The connector housing of a robot tool changer is wired from below and then needs closing.

- Datum: changer axis, coupling face z = 0, front towards -y.
- The housing's underside is at z = -36.5. The changer's tool plate lies below it at z = -38, with pockets for screw heads only, 2.5 mm deep and meant for button heads of 1.65 mm.
- At the sides and back is the wall of a well: 60 mm wide from the front, y = -75.5, back to -51.5, then 41 mm wide back to -42.5, with 4.3 mm corners. The closed housing is lowered into it.
- M3 threads at (0, -72.4), (0, -46.1) and (±26.6, -64.5).
- Two foam pads, 1.5 mm thick, lie in recesses 1 mm deep in the housing's underside and must be pressed in by 0.5 mm.
- Removable for repairs; dust and splashes.
- Yearly number: 200.

There is 1.5 mm between housing and tool plate, so the cover has to be thin sheet. Aluminium 5052-H32 of 1.21 mm leaves 0.29 mm free, and is stiff enough to press soft foam. A plastic cover of that thickness would bow more between the screws.

It is flat, so laser cutting makes it in one step, followed by tumbling and black anodising.

The outline repeats the well's stepped shape with 0.3 mm of room at the sides and back. The housing itself has 0.1 mm at the sides, so a cover centred on it stands back by 0.2 mm there, and its cut edge can't scrape the wall as the housing is lowered in.

Four plain holes of 3.6 mm take the M3 screws: one at the front, one at the back and one on each side, so that both pads are pressed from around their edges. The 0.3 mm of play round each screw covers errors in position. It would also let the cover stand 0.1 mm proud of the housing's sides, so the cover is centred before the screws are tightened. The holes aren't countersunk, as the sheet is thin and the tool plate has room for the heads.

The part in build123d (millimetres):

```python
"""Wiring cover. x and y are the changer's; z = 0 is the cover's underside, at z = -37.71 in the changer."""

from build123d import *

FRONT_FLAT = 75.5
BLOCK_W = 60
TOP_BACK = -42.5
PLAY = 0.1
CUT_PLAY = 0.3
WELL_W = 41
WELL_BACK = -51.5
WELL_R = 4.3
COVER_SCREWS = [(0, -72.4), (0, -46.1), (-26.6, -64.5), (26.6, -64.5)]
COVER_T = 1.21
COVER_HOLE = 3.6


def outline(points, plane=Plane.XY):
    """A polygon whose corners are rounded where they carry a third number."""
    with BuildSketch(plane) as sketch:
        with BuildLine():
            Polyline(*[p[:2] for p in points], close=True)
        make_face()
        for x, y, radius in (p for p in points if len(p) == 3):
            fillet(sketch.vertices().sort_by_distance((x, y, 0))[0], radius)
    return sketch.sketch


def tee(nose_w, shoulder_y, radius, front, play=0, back=TOP_BACK):
    """Corners of the well's stepped plan, drawn in by the play: full width in front, a narrower nose behind."""
    wing, nose = BLOCK_W / 2 - play, nose_w / 2 - play
    right = [(wing, front), (wing, shoulder_y - play, radius - play), (nose, shoulder_y - play, radius + play), (nose, back, radius - play)]
    return right + [(-x, *rest) for x, *rest in reversed(right)]


def well_plan(front=-FRONT_FLAT, play=PLAY, back=TOP_BACK):
    return outline(tee(WELL_W, WELL_BACK, WELL_R, front, play, back))


with BuildPart() as cover:
    extrude(well_plan(play=CUT_PLAY, back=TOP_BACK - CUT_PLAY), COVER_T, dir=(0, 0, 1))
    with Locations(*COVER_SCREWS):
        Hole(COVER_HOLE / 2)

result = cover.part
```
